This is the left arm of a classroom robot: it shows a coloured lamp and lifts 40 g at its tip, some 55 to 60 mm ahead of a servo axis that is 36 mm above the floor. Measured forward from that axis, the inner side meets a servo horn with blades 14.5 mm long both ways, held by a clamp with M3 screws at 12 mm, ±3.6 mm across, and a lamp board 15 mm wide from 9.5 to 47 mm, with a rivet of 4 mm shoulder at 22.5 mm, a 15.2 mm wide socket at 29.7 mm and the lamp at 37 mm; the horn's own screw, with a 4 mm head, is driven from outside. The arm swings from 28° below level to upright, a tyre begins 29 mm behind the axis, the servo stalls at 0.13 N m, and 3,000 are made a year.

A flat blade of 2 mm 5052-H32, 15 mm high, covers the horn and backs the lamp board. It is cut by laser and bent, and the horn's holes are made last. The clamp screws go into M3 threads in the arm itself, and a 4.8 mm hole at the axis lets the horn screw's head through.

The lamp shines through a 14 × 8 mm window. That leaves two strips of 3.5 mm, so a flange folded inward along the top edge runs past the window and stiffens the arm there. Its inner face clears the socket by 2 mm.

The end is turned 57° inward as a small hand with a face to push with. Its tip is 57.6 mm from the axis. At 28° down it reaches 57.6 sin 28° + 7.5 cos 28° = 33.7 mm below the axis, about 2 mm above the floor. The tail ends at 20.5 mm, clear of the tyre. Two 2 mm holes over the horn's blades stay empty, as does one in the flange.

CAD program (OpenSCAD, mm):

```openscad
// Left arm: x runs forward from the servo axis, the top edge lies toward -y, and z points outward from the inner side at z = 0.

$fn = 96;

SIDES = [-1, 1];
SHEET = 2;
BEND_R = 2;
BEND_K = 0.38;
M3 = 3;
M2 = 2;
ARM_W = 15;
ARM_TAIL = 20.5;
ARM_WRIST = 49;
HAND_LEN = 13.5;
HAND_ANGLE = 57;
FLANGE_ROOT = [8.5, 41];
FLANGE_FLAT = 6.5;
FINGER_TIP = 47;
FINGER_W = 3;
FLANGE_HOLE = [35, 2];
PIVOT_HOLE = 4.8;
HORN_HOLE_AT = 12;
CLAMP_Y = 3.6;
RIVET_AT = 22.5;
RIVET_HOLE = 4;
LAMP_WINDOW = [26.5, 40.5];
LAMP_WINDOW_W = 8;
CORNER_R = 2.5;
FINGER_R = 1.4;
LAP = 1;        // how far a folded strip reaches into the base
ARC_STEPS = 32;

function allowance(angle) = angle * PI / 180 * (BEND_R + BEND_K * SHEET);

hand_root = ARM_WRIST - allowance(HAND_ANGLE) / 2;
hand_flat = HAND_LEN - allowance(HAND_ANGLE) / 2;
flange_root = ARM_W / 2 + 0.1;

function unit(v) = v / norm(v);

// Arc of radius r in the corner p between its neighbours a and b.
function fillet(a, p, b, r) =
    let (u = unit(a - p), v = unit(b - p),
         half = acos(u * v) / 2,
         centre = p + unit(u + v) * r / sin(half),
         from = p + u * r / tan(half) - centre,
         start = atan2(from.y, from.x),
         sweep = sign(cross(v, u)) * (180 - 2 * half))
    [for (k = [0 : ARC_STEPS])
        let (t = start + sweep * k / ARC_STEPS)
        centre + r * [cos(t), sin(t)]];

// Section of a bend and its flat: x into the flange, the bend begins at x = 0.
module bend_section(angle, flat) {
    function arc(r) = [for (k = [0 : ARC_STEPS])
        let (t = angle * k / ARC_STEPS) [r * sin(t), r * cos(t) - BEND_R]];
    inner = arc(BEND_R);
    outer = arc(BEND_R + SHEET);
    along = flat * [cos(angle), -sin(angle)];
    polygon(concat(
        [[-LAP, 0]],
        inner,
        [inner[ARC_STEPS] + along, outer[ARC_STEPS] + along],
        [for (k = [ARC_STEPS : -1 : 0]) outer[k]],
        [[-LAP, SHEET]]
    ));
}

module folded_strip(angle, flat, width)
    rotate([90, 0, 0])
        linear_extrude(width, center = true)
            bend_section(angle, flat);

// Arm-wide strip along +x with a rounded far end.
module tongue(length)
    hull() {
        translate([0, -ARM_W / 2]) square([1, ARM_W]);
        for (s = SIDES)
            translate([length - CORNER_R, s * (ARM_W / 2 - CORNER_R)])
                circle(CORNER_R);
    }

module base() {
    end = hand_root - LAP / 2;
    linear_extrude(SHEET)
        difference() {
            translate([end, 0]) mirror([1, 0]) tongue(end + ARM_TAIL);
            circle(d = PIVOT_HOLE);
            translate([RIVET_AT, 0]) circle(d = RIVET_HOLE);
            translate([(LAMP_WINDOW[0] + LAMP_WINDOW[1]) / 2, 0])
                offset(r = 0.5)
                    square([LAMP_WINDOW[1] - LAMP_WINDOW[0] - 1, LAMP_WINDOW_W - 1], center = true);
            for (s = SIDES) {
                translate([HORN_HOLE_AT, s * CLAMP_Y]) circle(d = M3);
                translate([s * HORN_HOLE_AT, 0]) circle(d = M2);
            }
        }
}

module hand() {
    back = 5;
    translate([hand_root, 0, 0])
        intersection() {
            folded_strip(HAND_ANGLE, hand_flat + 1, ARM_W + 2);
            translate([0, 0, -BEND_R])
                rotate([0, HAND_ANGLE, 0])
                    translate([-back, 0, 0])
                        linear_extrude(BEND_R + SHEET + 1)
                            tongue(back + hand_flat);
        }
}

// The flange seen from the side, x forward and y up.
module flange_outline() {
    top = SHEET + 1;
    rim = -BEND_R - FLANGE_FLAT;
    heel = [FLANGE_ROOT[0], rim];
    toe = [FINGER_TIP, rim];
    finger = [FINGER_TIP, rim + FINGER_W];
    notch = [FLANGE_ROOT[1], -BEND_R - 1.5];
    rear = [FLANGE_ROOT[0], top];
    front = [FLANGE_ROOT[1], top];
    difference() {
        polygon(concat(
            [rear],
            fillet(rear, heel, toe, CORNER_R),
            fillet(heel, toe, finger, FINGER_R),
            fillet(toe, finger, notch, FINGER_R),
            fillet(finger, notch, front, FINGER_R),
            [front]
        ));
        translate([FLANGE_HOLE[0], -BEND_R - FLANGE_FLAT / 2 - 0.3])
            circle(d = FLANGE_HOLE[1]);
    }
}

module flange()
    intersection() {
        translate([(FLANGE_ROOT[0] + FINGER_TIP) / 2, -flange_root, 0])
            rotate([0, 0, -90])
                folded_strip(90, FLANGE_FLAT + 1, FINGER_TIP - FLANGE_ROOT[0] + 2);
        rotate([90, 0, 0])
            linear_extrude(ARM_W)
                flange_outline();
    }

union() {
    base();
    hand();
    flange();
}
```
